In an indoor humanoid of 3.6 kg, the head and each leg turn about an upright axis, and this part joins the turning motor's output to the box that holds the next joint's motor. From that axis, a 34 × 12 mm pad bears on one face, with 3 mm screw holes 12 mm either side along its length, and a driver must reach a 5.6 mm screw head on the axis; the box's walls, 28.5 mm wide, face each other 14.5 mm to either side of the pad's long centreline, each with a centred 20.2 × 3.2 mm slot parallel to the pad, and one wall also carries a 2.5 mm motor flange whose hole is 5 mm off centre. The worst loads are 1.9 N m about either level axis and 32 N along the turning axis, and 60 pieces are needed a year.

The interfaces all lie in or square to one plane, so a flat plate does the job: 3 mm cast acrylic, laser-cut, with no tooling. It is 29 mm wide, to fill the gap between the walls, and a 20 mm tab on each side enters their slots.

A screw through each slot pulls the wall against a nut held in the plate's edge. The nut on the motor side sits deeper, 3.8 mm from the edge against 2.5 mm, because that screw also passes the flange. Both pockets stay outside the pad's 6 mm half width.

The plate is 42 mm long, 4 mm more than the pad at each end. Its 12 mm corner radii cut the swept radius from 25.5 to 21.3 mm. An 8 mm centre hole passes the screw head and driver. At 1.9 N m each pad screw carries 79 N lengthwise, or 158 N when pried over the 6 mm half width.

CAD program (FreeCAD, mm):

```python
"""Yaw plate. Carries the neck or a hip holder on the horn of its yaw servo."""

import math
import FreeCAD as App
import Part
from FreeCAD import Vector

T = 3.0  # cast acrylic sheet; set it to the batch's measured thickness, and the tabs' height follows; the walls' slots must be cut 0.2 wider than it
TAB_HIGH = T - 0.05  # the washer nips the slotted plate and then lands on the tab, which keeps the strips beside the slot under 10 MPa
LEAD_IN = 0.5
TAB = 20.0
HOLE = 3.0  # clearance for a 4-40 screw
HUB_HOLE = 8.0  # reaches the horn's centre screw
POCKET = (6.5, 2.6)  # takes a 4-40 nut
ACROSS = 5.0
HORN_HOLE = 12.0
INNER = 29.0
HOLDER_W = 28.5
YAW_PLATE_L, YAW_PLATE_R = 42.0, 12.0
PLAIN = (2.5, 6.5)  # nut, stem
FLANGED = (3.8, 7.4)
EAST = 0
NORTH = 90
WEST = 180
FAR_TEE = (INNER / 2, -ACROSS, EAST, FLANGED)
PIVOT_TEE = (-INNER / 2, -ACROSS, WEST, PLAIN)


def on_edge(x, y, out):
    """A place on a plate's edge, with Y pointing out of the plate."""
    return App.Placement(Vector(x, y, 0), App.Rotation(Vector(0, 0, 1), out - NORTH))


def both_sides(*corners):
    """The corners of a right half, from the bottom up, and those of the left half."""
    return [*corners, *[(-x, y) for x, y in reversed(corners)]]


def block(width, length, x, y):
    """A box through the sheet's thickness, with its low corner at x, y."""
    return Part.makeBox(width, length, T, Vector(x, y, -T / 2))


def tab(x, y, out, length=TAB):
    """A tab with lead-in chamfers."""
    half = length / 2
    corners = both_sides((half, -1), (half, TAB_HIGH - LEAD_IN), (half - LEAD_IN, TAB_HIGH))
    points = [Vector(px, py, -T / 2) for px, py in corners]
    profile = Part.Face(Part.makePolygon(points + points[:1]))
    return profile.extrude(Vector(0, 0, T)).transformed(on_edge(x, y, out).toMatrix())


def nut_slots(*tees):
    """The way for a screw into the plate's edge, crossed by the pocket of its nut."""
    slots = []
    for x, y, out, (nut, stem) in tees:
        place = on_edge(x, y, out).toMatrix()
        slots.append(block(HOLE, stem + T, -HOLE / 2, -stem).transformed(place))
        slots.append(block(*POCKET, -POCKET[0] / 2, -nut - POCKET[1]).transformed(place))
    return slots


def horn_holes(along=EAST):
    holes = [Part.makeCylinder(HUB_HOLE / 2, T, Vector(0, 0, -T / 2))]
    for angle in (along, along + 180):
        a = math.radians(angle)
        centre = Vector(HORN_HOLE * math.cos(a), HORN_HOLE * math.sin(a), -T / 2)
        holes.append(Part.makeCylinder(HOLE / 2, T, centre))
    return holes


def cross_tabs():
    return [tab(INNER / 2, 0, EAST), tab(-INNER / 2, 0, WEST)]


plate = block(INNER, YAW_PLATE_L, -INNER / 2, -YAW_PLATE_L / 2)
upright = [e for e in plate.Edges if e.BoundBox.ZLength > T / 2]
plate = plate.makeFillet(YAW_PLATE_R, upright)
holder = block(INNER, HOLDER_W, -INNER / 2, -HOLDER_W / 2)
plate = plate.multiFuse([holder, *cross_tabs()]).removeSplitter()

for tool in nut_slots(FAR_TEE, PIVOT_TEE) + horn_holes(NORTH):
    plate = plate.cut(tool)

result = plate.removeSplitter()
Part.show(result)
```
